A 0.36 kg servomotor rotor turns at up to 6,000 rpm and must be balanced to G2.5 after its magnets are fitted and magnetised. Provide the stock for that at both ends of the core, where up to 6 g mm an end may have to come off. The part fills 4 mm of length beside the core and presses over a ground knurl of 16.04 mm on the shaft. It passes through a 30.5 mm stator bore at assembly and must not disturb the magnets' field. Two go into each motor, 60,000 a year.

G2.5 at 628 rad/s allows 4 µm, about 1.4 g mm on this rotor. Correction by drilling is quick, provided there is heavy, non-magnetic metal to drill. Brass gives both, and C360 cuts cleanly.

The ring is turned from tube in one chucking. A 27.5 mm outside leaves 1.5 mm a side to the stator bore. The 16.00 mm bore grips the knurl by 0.04 mm, and a 0.3 mm chamfer on the leading face starts the press.

A groove 0.8 mm wide and 0.5 mm deep round the middle of the rim guides the drill. A hole of 2.5 × 4 mm from there removes 0.17 g at 11.3 mm radius, about 2 g mm, and four side by side about 7. Each leaves 0.75 mm of brass on either side and about 1 mm above the shaft.

The part in CadQuery (millimetres):

```python
"""Balance ring. The finished rotor is balanced by drilling into the rim, from the groove: 2 g mm a hole of 2.5 x 4, and 7 g mm from four."""

import cadquery as cq

LEAD_IN = 0.3
CORE_SEAT = 16
RING_D, RING_T, RING_GROOVE = 27.5, 4, (0.8, 0.5)

# these holes differ from rotor to rotor, and are left out
inner, outer, c = CORE_SEAT / 2, RING_D / 2, LEAD_IN
a, b, floor = (RING_T - RING_GROOVE[0]) / 2, (RING_T + RING_GROOVE[0]) / 2, RING_D / 2 - RING_GROOVE[1]
result = (
    cq.Workplane("XZ")
    .polyline([(inner, 0), (outer, 0), (outer, a), (floor, a), (floor, b), (outer, b), (outer, RING_T - c), (outer - c, RING_T),
               (inner + c, RING_T), (inner, RING_T - c)])
    .close()
    .revolve(360, (0, 0, 0), (0, 1, 0))
)
```
